- A hand-turned nut that locks the fold joint of a drone's arm.
- It slides on a carbon tube, 40 mm outside, and screws over a split spigot that lies round that tube.
- Datum: the block face at the spigot's root, measured outward along the arm.
- Spigot: 44.8 across. Right-hand thread, 49 over the crests, 45 at the root, 6 pitch, from 7 to 39.
- Nose: tapers from 44.8 at 46 to 42.2 at 53. Pressing on it must close the spigot's two parts on the tube without play.
- The block must not stop the sleeve before the nose is tight, even after wear.
- Joint load in flight: 55 N m of bending.
- Turned by wet or gloved hands, no tools, several times a day, in mud and pesticide.
- Needed: 20,000 a year. The moulding shop has no unscrewing moulds.

The nose sets the layout. An inner cone in the sleeve seats on it while the mouth is still 2 mm from the block, which leaves travel for wear. Behind the cone the bore drops to 40.4 and guides the sleeve on the tube. Overall it is 63 long. From first contact to tight is (39 - 2) / 6, about six turns.

PA6-GF30 is tough and light in the hand. The outside is moulded: 55 across, 56 at the mouth's rim, with 33 flutes for gloves and a knurled small end. The thread is 2 mm deep, which glass-filled nylon can't strip off a core, so bore, cone and thread are turned. A relief from 33 to 43, measured from the mouth, gives the threading tool its run-out, and a 45.5 bore clears the spigot.

The relief is the thinnest place, 1.4 mm under the flutes. Even if the sleeve carried all 55 N m there, 55,000 / 2,700 mm³ is 20 MPa.

The model, in CadQuery:

```python
"""Lock sleeve. z runs outward from its mouth, which lies 2 from the block when the cone meets the nose.

BLOCK_TO, SPIGOT_TO, NOSE_FROM and SLEEVE_HOME are measured from the hinge's pivot, 9 further in than the block's face.
"""

import math
import cadquery as cq

ARM_D = 40  # outside of the carbon tube
BLOCK_TO = 9
SPIGOT_D = 45
SPIGOT_TO = 62
NOSE_FROM = 55
NOSE_D = 42.2
THREAD_D = 49
THREAD_PITCH = 6
THREAD_CREST, THREAD_FLANK, THREAD_PLAY = 1.2, 30, 0.2
SLEEVE_L, SLEEVE_D, SLEEVE_END_D = 63, 55, 50
SLEEVE_GRIP, SLEEVE_BAND = 44, 53.5
SLEEVE_FLUTES, SLEEVE_KNURLS, SLEEVE_PANELS = 36, 72, 3
SLEEVE_BORE, SLEEVE_SLIDE = SPIGOT_D + 0.5, ARM_D + 0.4
SLEEVE_RELIEF, SLEEVE_STOCK = (33, 43), 0.15  # run-out for the threading tool, and stock for the cone: the shop has no unscrewing mould
SLEEVE_HOME = BLOCK_TO + 2  # its cone closes on the nose here, with travel to spare for play and wear


def tan(degrees):
    return math.tan(math.radians(degrees))


def rod(a, b, d, d_end):
    """A cone from point a to point b."""
    way = cq.Vector(*b) - cq.Vector(*a)
    return cq.Solid.makeCone(d / 2, d_end / 2, way.Length, cq.Vector(*a), way)


def around(shape, angles):
    """Copies of the shape turned about z."""
    return cq.Compound.makeCompound([shape.rotate(cq.Vector(0, 0, 0), cq.Vector(0, 0, 1), angle) for angle in angles])


def turned(points):
    """A body turned about z from (radius, z) points."""
    return cq.Workplane("XZ").polyline(points).close().revolve(360, (0, 0, 0), (0, 1, 0))


def helix_cut(r_tip, r_wide, tip, first, turns, pitch=THREAD_PITCH, flank=THREAD_FLANK):
    """Right-handed groove of a thread about z, one solid a turn: tip wide at r_tip, opening toward r_wide."""
    wide = tip + 2 * abs(r_wide - r_tip) * tan(flank)
    turn = (
        cq.Workplane("XZ")
        .polyline([(r_tip, -tip / 2), (r_wide, -wide / 2), (r_wide, wide / 2), (r_tip, tip / 2)])
        .close()
        .sweep(cq.Workplane(obj=cq.Wire.makeHelix(pitch, pitch, r_tip)), isFrenet=True, transition="transformed")
    )
    return [turn.translate((0, 0, first + k * pitch)) for k in range(turns)]


def cone_at(r, stock=0.0):
    """The point of that radius on the sleeve's cone, which squeezes the spigot's two parts onto the tube."""
    slope = (SPIGOT_D / 2 - 0.1 - NOSE_D / 2) / (SPIGOT_TO - NOSE_FROM)
    return r, SPIGOT_TO - SLEEVE_HOME + (NOSE_D / 2 + 0.01 - stock - r) / slope


def sleeve_blank():
    """As moulded, before it is bored and threaded."""
    big, small = SLEEVE_D / 2, SLEEVE_END_D / 2
    body = turned([
        (SLEEVE_BORE / 2 - 0.15, 0),
        (big + 0.5, 0),
        (big + 0.5, 1),
        (big, 1.5),
        (big - 0.5, SLEEVE_GRIP),
        (small, SLEEVE_BAND),
        (small - 0.2, SLEEVE_L - 0.6),
        (small - 0.8, SLEEVE_L),
        (SLEEVE_SLIDE / 2 + 0.6, SLEEVE_L),
        (SLEEVE_SLIDE / 2 + 0.1, SLEEVE_L - 0.5),
        cone_at(SLEEVE_SLIDE / 2, SLEEVE_STOCK),
        cone_at(SLEEVE_BORE / 2 - 0.6, SLEEVE_STOCK),
    ])
    flute = rod((big + 0.6, 0, 4), (big + 0.3, 0, SLEEVE_BAND - 2), 2.6, 3.5)
    flutes = around(flute, [k * 360 / SLEEVE_FLUTES for k in range(SLEEVE_FLUTES) if k * SLEEVE_PANELS % SLEEVE_FLUTES])
    knurl = rod((small + 0.2, 0, SLEEVE_BAND + 0.5), (small + 0.1, 0, SLEEVE_L + 1), 1.1, 1.4)
    knurls = around(knurl, [(k + 0.5) * 360 / SLEEVE_KNURLS for k in range(SLEEVE_KNURLS)])
    return body.cut(flutes).cut(knurls)


def make_lock_sleeve():
    bore, root = SLEEVE_BORE / 2, THREAD_D / 2 + THREAD_PLAY
    start, end = SLEEVE_RELIEF
    inside = turned([(0, -1), (bore + 2, -1), (bore, 1), cone_at(bore), cone_at(ARM_D / 2), (0, SLEEVE_L)])
    relief = cq.Workplane("XY", origin=(0, 0, start)).circle(root + 0.1).extrude(end - start)
    sleeve = (
        sleeve_blank()
        .cut(inside.rotate((0, 0, 0), (0, 0, 1), 37))
        .cut(relief.rotate((0, 0, 0), (0, 0, 1), 37))
    )
    for groove in helix_cut(root, bore - 0.3, THREAD_CREST + THREAD_PLAY, -THREAD_PITCH, 7):
        sleeve = sleeve.cut(groove)
    return sleeve


result = make_lock_sleeve()
```
